Behind a walking robot's left hip, one plate holds the drive that tilts the leg sideways and passes its torque to the yoke above. Origin: roll axis on the plate's front face; x up, y outboard.

- Gear in front at (0, 0): ring 90 across, bore 64, twelve M3 on 84, the first at 15°; input bearing 16 × 5 level with the front face.
- Motor in front at (73, 66): 40 across, pilot 15, four M3 on 22, shaft 6.
- Belt behind, its pulleys starting 9 mm from the front face; one idler on an M4 stud near (33, 49.5), with 10 mm of travel.
- Yoke bar, end-on: x = 60 to 68, 56 wide, reaching 2 mm into the plate. It has M4 threads at y = ±5 and ±15, and 4 mm dowels at ±23, all at x = 64.
- Peak torque 100 N m.
- The leg must come off from behind, dowels included.
- Yearly need: one.

The torque has to leave through a joint only 56 mm wide, so that joint decides the plate. Two dowels 46 mm apart take 100 / 0.046 = 2.2 kN each. The plate is 8 mm thick, less the 2 mm rebate for the bar and the lead-ins of the round hole, which leaves 5.2 mm of bearing length: 105 MPa on a 4 mm dowel. 6061 stands that.

Both dowel seats go right through, so the dowels can stand out behind and be pulled. One is round and the other a slot along their line.

I mill the plate from 6061 and anodise it. The outline is a 46 mm radius round the gear, running up to the bar and out to a 22 mm radius round the motor, with a hollow between. The gear centres on a 1.5 mm spigot that also surrounds the bearing seat. The idler's slot is sunk 2 mm for the foot of its stud.

CAD program (CadQuery, mm):

```python
"""Left hip roll plate."""

from math import acos, atan2, cos, dist, radians, sin, tau
import cadquery as cq

PLATE = 8
RECESS = 2
LEDGE, REBATE, YOKE_HALF = 60, 2, 28        # the yoke bar lies this far from the roll axis, let into the plate; half its width
CLEAR = {3: 3.4, 4: 4.5, 5: 5.5, 8: 9}
COUNTERBORE = {3: 6, 4: 7.5, 5: 9.5}
FIT = 0.03
LEAD_IN = 0.4
SLIP = 0.01
PIN = 4
PIN_FREE = PIN + 2 * SLIP
PIN_SLOT = 1                                # of two dowels the first lies in a hole, the second in a slot that leaves it so much each way along their line
INPUT_BEARING = (8, 16, 5, 10.6)            # 688-2RS: bore, outside, width, over the inner ring
GEAR_CIRCLE, GEAR_BOLTS, GEAR_SCREW, GEAR_SPIGOT = 84, 12, 3, 64
SPIGOT_H = 1.5
MOTOR_PILOT, MOTOR_CIRCLE = 15, 22
SHAFT_D = 6
GEAR_AT, GEAR_CLOCK = (0, 0), 15
MOTOR_AT = (73, 66)
IDLER_X, IDLER_Y, IDLER_ANGLE, IDLER_BACK, IDLER_AHEAD = 33, 49.5, 132, 4, 6      # its slot runs at angle, from back to ahead of it
HIP_ROLL_SCREWS, HIP_ROLL_DOWELS = (-15, -5, 5, 15), (-23, 23)


def circle(d, count, start=0, at=(0, 0)):
    """Places on a bolt circle."""
    return [(at[0] + d / 2 * cos(a), at[1] + d / 2 * sin(a)) for a in (radians(start + 360 * k / count) for k in range(count))]


def tangents(circles):
    """For each circle of a counter-clockwise loop, the outward normals at which the loop meets and leaves it."""
    ways = [atan2(b[1] - a[1], b[0] - a[0]) - acos((a[2] - b[2]) / dist(a[:2], b[:2])) for a, b in zip(circles, circles[1:] + circles[:1])]
    return [(ways[k - 1], ways[k - 1] + ((ways[k] - ways[k - 1]) % tau if c[2] > 0 else -((ways[k - 1] - ways[k]) % tau))) for k, c in enumerate(circles)]


def outline(circles):
    """A closed wire of arcs of the circles and the tangents between them."""
    def on(c, angle):
        return c[0] + c[2] * cos(angle), c[1] + c[2] * sin(angle)
    turns = tangents(circles)
    sketch = cq.Workplane("XY").moveTo(*on(circles[0], turns[0][0]))
    for c, following, (meets, leaves) in zip(circles, circles[1:] + circles[:1], turns):
        sketch = sketch.threePointArc(on(c, (meets + leaves) / 2), on(c, leaves)).lineTo(*on(following, leaves))
    return sketch.close()


def seat(at, d, mouth, floor):
    """The cutter for a bore with a lead-in."""
    edge = mouth + (LEAD_IN if floor > mouth else -LEAD_IN)
    return (
        cq.Workplane("XZ", origin=(*at, 0))
        .polyline([(0, mouth), (d / 2 + LEAD_IN, mouth), (d / 2, edge), (d / 2, floor), (0, floor)])
        .close()
        .revolve(360, (0, 0), (0, 1))
    )


back = cq.Workplane("XY")
front = cq.Workplane("XY", origin=(0, 0, PLATE))

plate = outline([(0, 0, 46), (LEDGE + PLATE - 2, 2 - YOKE_HALF, 2), (LEDGE + PLATE + 8, 35, -8), (*MOTOR_AT, 22)]).extrude(PLATE)

# spigot and threads for the gear's outer ring, seat of the input bearing
spigot = (
    cq.Workplane("XY", origin=(*GEAR_AT, 0))
    .circle((GEAR_SPIGOT - FIT) / 2)
    .extrude(-SPIGOT_H)
    .faces("<Z").edges().chamfer(LEAD_IN)
)
plate = (
    plate.union(spigot)
    .cut(seat(GEAR_AT, INPUT_BEARING[1] + SLIP, -SPIGOT_H, INPUT_BEARING[2]))
    .copyWorkplane(front)
    .pushPoints([GEAR_AT]).hole(INPUT_BEARING[1] - 3)
    .copyWorkplane(front)
    .pushPoints(circle(GEAR_CIRCLE, GEAR_BOLTS, GEAR_CLOCK, GEAR_AT)).hole(GEAR_SCREW)
)

# motor seat
plate = (
    plate.cut(seat(MOTOR_AT, MOTOR_PILOT, 0, 2.2))
    .copyWorkplane(front)
    .pushPoints([MOTOR_AT]).hole(SHAFT_D + 4)
    .copyWorkplane(front)
    .pushPoints(circle(MOTOR_CIRCLE, 4, 45, MOTOR_AT)).cboreHole(CLEAR[3], COUNTERBORE[3], PLATE - 3)
)

# a slot for the idler's stud, and a wider one in the front face, in which the nut can't turn
travel = IDLER_BACK + IDLER_AHEAD
shift = (IDLER_AHEAD - IDLER_BACK) / 2
middle = (IDLER_X + shift * cos(radians(IDLER_ANGLE)), IDLER_Y + shift * sin(radians(IDLER_ANGLE)))
plate = (
    plate.copyWorkplane(front)
    .pushPoints([middle]).slot2D(travel + CLEAR[4], CLEAR[4], IDLER_ANGLE).cutThruAll()
    .copyWorkplane(back)
    .pushPoints([middle]).slot2D(travel + 2 * 0.6 + 7.2, 7.2, IDLER_ANGLE).cutBlind(3.4)
    .copyWorkplane(front)
    .pushPoints([middle]).slot2D(travel + 8.5, 8.5, IDLER_ANGLE).cutBlind(-RECESS)
)

# the rebate in which the yoke bar lies, and the holes for the screws into it
rebate = (
    cq.Workplane("XY")
    .center(LEDGE + PLATE, -5 / 2)
    .rect(2 * PLATE, 2 * YOKE_HALF + 15)
    .extrude(REBATE)
    .edges("|Z").fillet(4)
)
plate = (
    plate.cut(rebate)
    .copyWorkplane(front)
    .pushPoints([(LEDGE + PLATE / 2, y) for y in HIP_ROLL_SCREWS]).hole(CLEAR[4])
)

dowels = [(LEDGE + PLATE / 2, y) for y in HIP_ROLL_DOWELS]      # these carry the hip's roll torque
for face in (REBATE, PLATE):
    plate = plate.cut(seat(dowels[0], PIN_FREE, face, (REBATE + PLATE) / 2))
# the second dowel is held across their line, and free along it
plate = (
    plate.copyWorkplane(front)
    .pushPoints(dowels[1:]).slot2D(2 * PIN_SLOT + PIN_FREE, PIN_FREE, 90).cutThruAll()
)

result = plate
```
